Your part holds the sleeve in which a worm runs, and stands on a machined floor. Datum: the worm's axis where the sleeve's flange seats; x toward the worm wheel, y away from the floor, z toward the worm.

The floor is at y −23. It offers M4 screws at (x, z) = (10, 4.5) and (−10, 13.5), and 4 mm dowels, up to 8 proud, at (10, 13.5) and (−10, 4.5). A bridge lies at y 23 with an M4 screw at (10, 4.5).

The sleeve is 26 in diameter and 23 long under its flange, with its axis at y 0.35. It must turn for adjustment, then be clamped by two M3 screws, 17 above and below its axis. The wheel is 67 across; its axis, parallel to y, passes x 40.06, z 43.

The worm pushes along z with up to 312 N. The drive is greased and enclosed. We build 100 a year.

The wheel's rim sets the size. A block as long as the sleeve's 23 mm would run into it, so this one is 18 mm thick and lets 5 mm of sleeve stand out. With a width of 34 mm, its near corner is 34.0 mm from the wheel's axis, 0.5 mm clear of the rim. That leaves 4 mm of wall beside the 26 mm bore.

It is milled from 6061 plate, with the bore and the sleeve's screw holes cut in one setting. The bore sits 0.35 mm off the worm's axis, as the sleeve does. Height is 46 mm, from floor to bridge.

In the foot, two M4 threads lie on one diagonal and two reamed dowel holes on the other, so the block returns to its place after service. The push of 312 N at 23 mm above the floor puts about 480 N on the more heavily loaded screw, which is little for an M4.

The model, in build123d:

```python
"""Worm block. Holds the worm's sleeve. Origin on the worm's axis, in the face nearer the worm; the sleeve's flange seats at z = 18. z runs along the worm and away from it, x toward the wheel; it stands on +y."""

import math
from build123d import *

SLIP = 0.02
LONG_DOWEL = (4, 20)
WORM_Z = 23
SLEEVE_D = 26
ECCENTRIC = 0.35
SLEEVE_PCD = 34
HOLDER_W, HOLDER_T, HOLDER_SCREWS, HOLDER_DOWELS = 34, 18, [(10, 13.5), (-10, 4.5)], [(10, 4.5), (-10, 13.5)]
PITCH = {3: 0.5, 4: 0.7, 5: 0.8, 6: 1, 8: 1.25, 16: 1.5, 18: 1}
DOWN = (Align.CENTER, Align.CENTER, Align.MAX)
CUT = Mode.SUBTRACT


def sites(out, points):
    """Places on a face, each with its z along the face's outward normal."""
    return [Plane(p, z_dir=out).location for p in points]


def top(z, points=((0, 0),)):
    return sites((0, 0, 1), [(x, y, z) for x, y in points])


def block(width, length, z0, z1, at=((0, 0),), r=0, mode=Mode.ADD):
    with BuildSketch(Plane.XY.offset(z0)) as plan:
        with Locations(*at):
            RectangleRounded(width, length, r) if r else Rectangle(width, length)
    extrude(plan.sketch, z1 - z0, mode=mode)


def drill(at, d, depth, blind=False):
    with Locations(*at):
        Cylinder(d / 2, depth, align=DOWN, mode=CUT)
    if blind:
        with Locations(*[place * Pos(0, 0, -depth) for place in at]):
            Cone(0, d / 2, d / 2 / math.tan(math.radians(59)), align=DOWN, mode=CUT)


def tap(at, size, depth, blind=False):
    drill(at, size, depth)
    if blind:
        drill(at, size - PITCH[size], depth + 2.5 * PITCH[size], blind=True)


def seat(at, d, depth, lead=0.4):
    """A flat-bottomed bore with a lead-in."""
    drill(at, d, depth)
    with Locations(*at):
        Cone(d / 2, d / 2 + lead, lead, align=DOWN, mode=CUT)


def dowel_hole(at, d, depth):
    """Reamed and blind."""
    drill(at, d, depth)
    drill(at, round(d - 0.2, 1), depth + 1.5, blind=True)


SLEEVE_AXIS = (0, -ECCENTRIC)
SLEEVE_SCREWS = [(0, side * SLEEVE_PCD / 2 - ECCENTRIC) for side in (-1, 1)]

foot = lambda side, points: sites((0, side, 0), [(x, side * WORM_Z, z) for x, z in points])
with BuildPart() as bearer:
    block(HOLDER_W, 2 * WORM_Z, 0, HOLDER_T)
    seat(top(HOLDER_T, [SLEEVE_AXIS]), SLEEVE_D, HOLDER_T)
    tap(top(HOLDER_T, SLEEVE_SCREWS), 3, 7.5, blind=True)
    tap(foot(1, HOLDER_SCREWS) + foot(-1, HOLDER_SCREWS[:1]), 4, 7.5, blind=True)
    dowel_hole(foot(1, HOLDER_DOWELS), LONG_DOWEL[0] + SLIP, 8.5)

result = bearer.part
```
